- One side of the frame round a drone's camera. It carries the tilt motor on its outer face and joins a cross bar behind the camera.
- Datum: the tilt axis, y to the rear, z up.
- Cross bar: 24 mm high, from y = 75 to 83, centred at z = -5, with M3 threads in its end at y = 79, z = 2 and -12. The joint must set itself square.
- Motor: 46 mm across, four M2.5 threads on a 37 mm circle, free to be turned to any angle. Its 26 mm hub stands 5 mm out of its front, toward the camera.
- Stops: an ear on the camera's carrier, 5 mm wide, points forward when level, reaches 23 mm from the axis and runs 2 mm off this piece. It must stop at 32° up and 92° down.
- A motor lead passes through beside the bar, in a grommet for a 7 mm hole.
- Load: about 70 N at the axis in a rough landing. Keep it light. 60 a year.

The arm is a cantilever of 75 mm with 70 N at its end. In 6 mm of 6061 the stress is about 10 MPa, so stiffness and squareness decide, and weight can come out. It is milled from 6 mm plate from the camera's side alone: the rebate is in that face, and all else goes right through.

The front is a 46 mm disc that matches the motor. A 27.5 mm hole lets the hub turn inside the arm's own thickness, so it takes no room on the camera's side. From there the arm tapers to the bar's 24 mm height, with a window that leaves about 7 mm of metal above and below.

The bar's end lies in a rebate 1 mm deep, which squares the joint before its two M3 screws are tightened.

Two 3 mm dowels, pressed in at 19.5 mm radius, stop the ear. The upper one falls at 136° from the rear, almost on a motor screw if those stood at 45°. The screw pattern is therefore turned by 30°, which puts every screw at least 28° from a dowel.

CAD program (CadQuery, mm):

```python
"""Tilt arm."""

import math
import cadquery as cq

BOTH = (1, -1)
CLEAR = {2.2: 2.6, 2.5: 2.9, 2.9: 3.4, 3: 3.4, 4: 4.5, 5: 5.5}
PIN_D = 3
PIN_SEAT_D = 2.98
DRIVE_D = 46
DRIVE_PCD = 37
HUB_D = 26
TILT_PIN_R = 19.5
EAR_W = 5
TILT_UP = 32
TILT_DOWN = 92
TILT_MIDDLE = (TILT_DOWN - TILT_UP) / 2
ROLL_BAR_T = 8
ROLL_BAR_H = 24
ROLL_BAR_Y = 79
ROLL_BAR_Z = -5
REBATE = 1
ROLL_FRONT, ROLL_BACK = ROLL_BAR_Y - ROLL_BAR_T / 2, ROLL_BAR_Y + ROLL_BAR_T / 2
TILT_ARM_X = 69
TILT_ARM_T = 6
SIDE_SCREW_Z = 7
SIDE_LEAD_Y, SIDE_LEAD_D = 68, 7


def polar(r, angle):
    return r * math.cos(math.radians(angle)), r * math.sin(math.radians(angle))


def outline_round(plane, *circles):
    """The outline that runs anticlockwise round (x, y, radius) corners."""
    following = circles[1:] + circles[:1]
    normals = [
        math.degrees(math.atan2(b[1] - a[1], b[0] - a[0]) - math.acos((a[2] - b[2]) / math.dist(a[:2], b[:2])))
        for a, b in zip(circles, following)
    ]

    def on(c, angle):
        x, y = polar(c[2], angle)
        return c[0] + x, c[1] + y

    outline = plane.moveTo(*on(circles[0], normals[-1]))
    for k, (a, b) in enumerate(zip(circles, following)):
        sweep_angle = (normals[k] - normals[k - 1]) % 360
        outline = outline.threePointArc(on(a, normals[k] - sweep_angle / 2), on(a, normals[k]))
        outline = outline.lineTo(*on(b, normals[k]))
    return outline.close()


def side_arm(boss, inner, thickness, window):
    """An arm of the roll frame, from the roll bar forward to the tilt axis; the bar's end lies in its rebate, which squares it."""
    back, half = ROLL_BACK - 3, ROLL_BAR_H / 2 - 3
    corners = [(0, 0, boss), (back, ROLL_BAR_Z - half, 3), (back, ROLL_BAR_Z + half, 3)]
    window_corners = [(y, y * ROLL_BAR_Z / ROLL_BAR_Y, r) for y, r in window]
    side_screws = [(ROLL_BAR_Y, ROLL_BAR_Z + side * SIDE_SCREW_Z) for side in BOTH]

    arm = outline_round(cq.Workplane("YZ", origin=(inner, 0, 0)), *corners).extrude(thickness)
    opening = outline_round(cq.Workplane("YZ", origin=(inner, 0, 0)), *window_corners).extrude(thickness)
    holes = (
        cq.Workplane("YZ", origin=(inner, 0, 0))
        .pushPoints([(SIDE_LEAD_Y, ROLL_BAR_Z)]).circle(SIDE_LEAD_D / 2)
        .pushPoints(side_screws).circle(CLEAR[3] / 2)
        .extrude(thickness)
    )
    rebate = (
        cq.Workplane("XY")
        .box(REBATE, ROLL_BACK + 1 - ROLL_FRONT, 2 * DRIVE_D, centered=(False, False, True))
        .translate((inner, ROLL_FRONT, 0))
    )
    return arm.cut(opening).cut(holes).cut(rebate)


# Angles about the tilt axis run from the tail upward.
EAR_HALF = math.degrees(math.asin((EAR_W + PIN_D) / 2 / TILT_PIN_R))
TILT_PINS = [polar(TILT_PIN_R, 180 + angle) for angle in (TILT_DOWN + EAR_HALF, -TILT_UP - EAR_HALF)]
TILT_SCREWS = [polar(DRIVE_PCD / 2, angle + TILT_MIDDLE) for angle in range(45, 360, 90)]


def make_tilt_arm():
    holes = (
        cq.Workplane("YZ", origin=(TILT_ARM_X, 0, 0))
        .circle((HUB_D + 1.5) / 2)
        .pushPoints(TILT_SCREWS).circle(CLEAR[2.5] / 2)
        .pushPoints(TILT_PINS).circle(PIN_SEAT_D / 2)
        .extrude(TILT_ARM_T)
    )
    return side_arm(DRIVE_D / 2, TILT_ARM_X, TILT_ARM_T, ((35, 11), (54, 7))).cut(holes)


result = make_tilt_arm()
```
